This part carries a clamped microphone, body up to 55 mm across, and hangs on two elastic loops, 2.6 mm thick when stretched, one near each end. Datum: stem axis, z = 0 mid-frame, plus toward the microphone.

The loops come from four frame bays at 45° + 90° steps, which reach in to radius 42.5 between z ±6.75. Allow 5 mm of sway.

Four jaw fins, 3 mm thick, lie at the bays' angles. They need 25° ramps, through radius 21 at z −20.5 and radius 25 at z −29. A ring screws in behind them: two starts, 5 mm lead, root radius 19.5, crest 20.6. Its flange stops on this part at z −42.5. A sleeve with a collar of radius 18.3, and two 3 mm lugs reaching 20.7 in line with fins, enters from behind.

The ring pushes the fins with 115 N, at worst 345 N. It is seen from the front. 50,000 yearly.

I want one straight-drawn ABS moulding, since separate struts would mean eight more pieces in each. That works if the base fits through the front hoop: the base is 66 mm across, the hoop's bore about 67.

Eight struts join them at 22.5° to either side of the bays. They taper from 3 mm wide to about 2 at the heels, which gives draft. Notches in the hoop and rounded heels seat the loops, about 49 mm apart. The front loop passes inside the strut tips and still leaves about 62 mm for the body.

Behind the base a barrel, 41.6 mm in bore with a 2.2 mm wall, takes the ring and ends at z −42.5 as its stop. Its thread goes round only once in all, so nothing is undercut.

The fins' ways slit the barrel in four, and the ring's push would spread it. Each ramp therefore lies in a bridge over its way, 10 mm wide at the root, which ties the barrel together for 7 mm.

The model, in FreeCAD:

```python
"""Cage. Base, struts and hoop are one moulding: the base is just smaller than the hoop's bore, so it draws straight.
So does the barrel's thread, which goes round once and stands inside the base's hole."""

import FreeCAD as App
import Part
from FreeCAD import Vector
from math import radians, tan

DRAFT, LEAST_DRAFT, SHUT_OFF_DRAFT = 1, 0.6, 3
ROOT_FILLET = 0.6  # in hidden inside corners
STRUTS, STRUT_T, STRUT_ANGLE, STRUT_CORNER, TIP_EDGE = 8, 3, 22.5, 1, 0.5
CAGE_R, CAGE_FRONT, CAGE_BACK = 37.5, 25, -31
MOUTH_R, HOOP_R, HOOP_BACK, FLANGE_T = 33.6, 36, 17.5, 1.8
BASE_R, BASE_FACE, BASE_HOLE_R = 33, -19.5, 21
FLOOR_T, CUP_R = 2.5, 31.2
FRONT_NOTCH_W, FRONT_SEAT = 8.2, 20.5
REAR_NOTCH_W, REAR_SEAT = 10, -25.5
HEEL_R, HEEL_L, HEEL_T, HEEL_CORNER = 34, 3, 2, 0.9
MARK_D, MARK_AT, MARK_DEPTH = 6.5, 27, 0.2  # ejector pin marks
JAWS, JAW_ANGLE = 4, 45
FIN_T = 3.2
FIN_R = 26
RAMP_ANGLE, RAMP_START, RAMP_END = 25, -20.5, -29  # too steep to stick: the collet springs the jaws back
BRIDGE_R, BRIDGE_W, BRIDGE_FLANK = 26.2, 10, 60  # each ramp lies in a bridge over its way, which ties the slit barrel into a ring
BARREL_WALL, BARREL_END = 2.2, -42.5
PITCH = 2.5
STARTS = 2
RIDGE_H = 1.1
RIDGE_BASE = 1.35
RIDGE_CREST = 0.9
BARREL_R = BASE_HOLE_R - 0.2  # its bore at the thread
RIDGE_AT = BARREL_END + 0.9  # where the barrel's thread starts
LEAD = STARTS * PITCH

ORIGIN, Z_AXIS = Vector(0, 0, 0), Vector(0, 0, 1)


def around(tool, count, start=0):
    """Copies of the tool, spread evenly about z from the start angle."""
    return [tool.rotated(ORIGIN, Z_AXIS, start + k * 360 / count) for k in range(count)]


def outline(points):
    """A closed wire in the XZ plane through these (x, z) points."""
    return Part.makePolygon([Vector(x, 0, z) for x, z in points + points[:1]])


def tapered(first, start, last, end):
    """A flat-sided solid along z, from one polygon at start to another at end."""
    near = [Vector(x, y, start) for x, y in first]
    far = [Vector(x, y, end) for x, y in last]
    sides = [[near[i - 1], near[i], far[i], far[i - 1]] for i in range(len(near))]
    faces = [Part.Face(Part.makePolygon(points + points[:1])) for points in [near, far] + sides]
    return Part.Solid(Part.Shell(faces))


def drafted(inner, outer, width, corner, start, end, angle):
    """A rounded bar along z, between two radii on +x, that narrows from start to end."""
    x, y = (outer - inner) / 2 - corner, width / 2 - corner  # centre of the corner's rounding
    end_corner = corner - abs(end - start) * tan(radians(angle))

    def octagon(r):
        return [
            (x + r, -y), (x + r, y), (x, y + r), (-x, y + r),
            (-x - r, y), (-x - r, -y), (-x, -y - r), (x, -y - r),
        ]

    bar = tapered(octagon(corner), start, octagon(end_corner), end)
    quarter = Part.Face(outline([(0, start), (corner, start), (end_corner, end), (0, end)])).revolve(ORIGIN, Z_AXIS, 90)
    corners = [
        quarter.rotated(ORIGIN, Z_AXIS, turn).translated(Vector(cx, cy, 0))
        for turn, cx, cy in [(0, x, y), (90, -x, y), (180, -x, -y), (270, x, -y)]
    ]
    return bar.fuse(corners).removeSplitter().translated(Vector((inner + outer) / 2, 0, 0))


def widening(middle, length, width, start, end, angle):
    """A block along z, centred at that radius on +x, that widens from start to end."""
    spread = 2 * abs(end - start) * tan(radians(angle))

    def rectangle(l, w):
        return [(middle - l / 2, -w / 2), (middle + l / 2, -w / 2), (middle + l / 2, w / 2), (middle - l / 2, w / 2)]

    return tapered(rectangle(length, width), start, rectangle(length + spread, width + spread), end)


def cage_room():
    """The room for the microphone, from the base to the mouth."""
    return Part.makeCone(BASE_R, MOUTH_R, CAGE_FRONT - BASE_FACE, Vector(0, 0, BASE_FACE))


def front_notches():
    notch = widening(HOOP_R, FRONT_NOTCH_W, FRONT_NOTCH_W, FRONT_SEAT, CAGE_FRONT, SHUT_OFF_DRAFT)
    return around(notch, STRUTS, STRUT_ANGLE)


def ramp_z(radius):
    return RAMP_START - (radius - BASE_HOLE_R) / tan(radians(RAMP_ANGLE))


def ridges(root, way, start, turns):
    """The clamp's right-hand thread, rising from z = start; it stands outward (1) or inward (-1) on that radius."""
    half = [(-way * 0.3, RIDGE_BASE / 2 + 0.06), (way * RIDGE_H, RIDGE_CREST / 2)]
    profile = outline([(root + r, z) for r, z in half + [(r, -z) for r, z in half[::-1]]])
    helix = Part.makeHelix(LEAD, turns * LEAD, root)
    ridge = Part.Wire(helix).makePipeShell([profile], True, True).translated(Vector(0, 0, start))
    return around(ridge, STARTS, JAW_ANGLE)


def jaw_ways():
    """A way through the barrel for each jaw's fin; its far end is the ramp."""
    near, far = BARREL_R - 2 * RIDGE_H, FIN_R + 1
    way = (
        Part.Face(outline([(near, ramp_z(near)), (near, BARREL_END), (far, BARREL_END), (far, ramp_z(far))]))
        .extrude(Vector(0, 2 * FIN_T, 0))
        .translated(Vector(0, -FIN_T, 0))
        .common(widening(0, 2 * CUP_R, FIN_T, BASE_FACE, BARREL_END, LEAST_DRAFT))
    )
    return around(way, JAWS, JAW_ANGLE)


floor, flange, barrel = BASE_FACE - FLOOR_T, CAGE_FRONT - FLANGE_T, BASE_HOLE_R + BARREL_WALL

# base cup with its barrel, and the flanged hoop
base = Part.Face(outline([
    (BASE_HOLE_R, BASE_FACE), (BARREL_R, RIDGE_AT + PITCH / 2), (BARREL_R, BARREL_END), (barrel - 0.2, BARREL_END), (barrel, floor),
    (CUP_R - 0.1, floor), (CUP_R, CAGE_BACK), (BASE_R - 0.15, CAGE_BACK), (BASE_R, BASE_FACE),
])).revolve(ORIGIN, Z_AXIS, 360)
roots = [edge for edge in base.Edges if edge.isClosed() and abs(edge.CenterOfMass.z - floor) < 0.1]
base = base.makeFillet(ROOT_FILLET, roots).rotated(ORIGIN, Z_AXIS, JAW_ANGLE)
hoop = Part.Face(outline([
    (BASE_R, HOOP_BACK), (HOOP_R - 0.1, HOOP_BACK), (HOOP_R, flange), (CAGE_R, flange), (CAGE_R, CAGE_FRONT),
    (BASE_R, CAGE_FRONT),
])).revolve(ORIGIN, Z_AXIS, 360).rotated(ORIGIN, Z_AXIS, JAW_ANGLE)

strut = drafted(CUP_R, CAGE_R, STRUT_T, STRUT_CORNER, FRONT_SEAT, CAGE_BACK, LEAST_DRAFT)
tip = drafted(MOUTH_R, CAGE_R, STRUT_T, STRUT_CORNER, FRONT_SEAT, CAGE_FRONT, 2 * DRAFT)
tip_face = max(tip.Faces, key=lambda face: face.CenterOfMass.z)
tip = tip.makeFillet(TIP_EDGE, tip_face.Edges)
rear_notch = widening(HEEL_R, REAR_NOTCH_W, REAR_NOTCH_W, REAR_SEAT, CAGE_BACK, DRAFT)
heel = drafted(HEEL_R, HEEL_R + HEEL_L, HEEL_T, HEEL_CORNER, REAR_SEAT, CAGE_BACK, LEAST_DRAFT)  # rounded, for the rear cord

bridge_top = BRIDGE_W / 2 - (BRIDGE_R - (barrel - 1)) / tan(radians(BRIDGE_FLANK))
inset = (floor - RAMP_END) * tan(radians(LEAST_DRAFT))  # of the bridge's sides at its end
end_w = BRIDGE_W / 2 - inset / tan(radians(BRIDGE_FLANK / 2))
end_top = bridge_top - inset * tan(radians(BRIDGE_FLANK / 2))
bridge = tapered(
    [(barrel - 1, -BRIDGE_W / 2), (BRIDGE_R, -bridge_top), (BRIDGE_R, bridge_top), (barrel - 1, BRIDGE_W / 2)],
    floor,
    [(barrel - 1 + inset, -end_w), (BRIDGE_R - inset, -end_top), (BRIDGE_R - inset, end_top), (barrel - 1 + inset, end_w)],
    RAMP_END,
)

mark = Part.makeCylinder(MARK_D / 2, 2 * MARK_DEPTH, Vector(MARK_AT, 0, BASE_FACE - MARK_DEPTH))
marks = around(mark, STRUTS)

cage = (
    base.fuse(hoop)
    .fuse(around(strut, STRUTS, STRUT_ANGLE))
    .cut(cage_room())
    .cut(front_notches())
    .fuse(around(tip, STRUTS, STRUT_ANGLE))
    .cut(around(rear_notch, STRUTS, STRUT_ANGLE))
    .fuse(around(heel, STRUTS, STRUT_ANGLE))
    .fuse(around(bridge, JAWS, JAW_ANGLE))
    .removeSplitter()
    .fuse(ridges(BARREL_R, -1, RIDGE_AT, 1 / STARTS))
    .cut(jaw_ways())
    .cut(marks)
    .removeSplitter()
)

result = cage
Part.show(result)
```
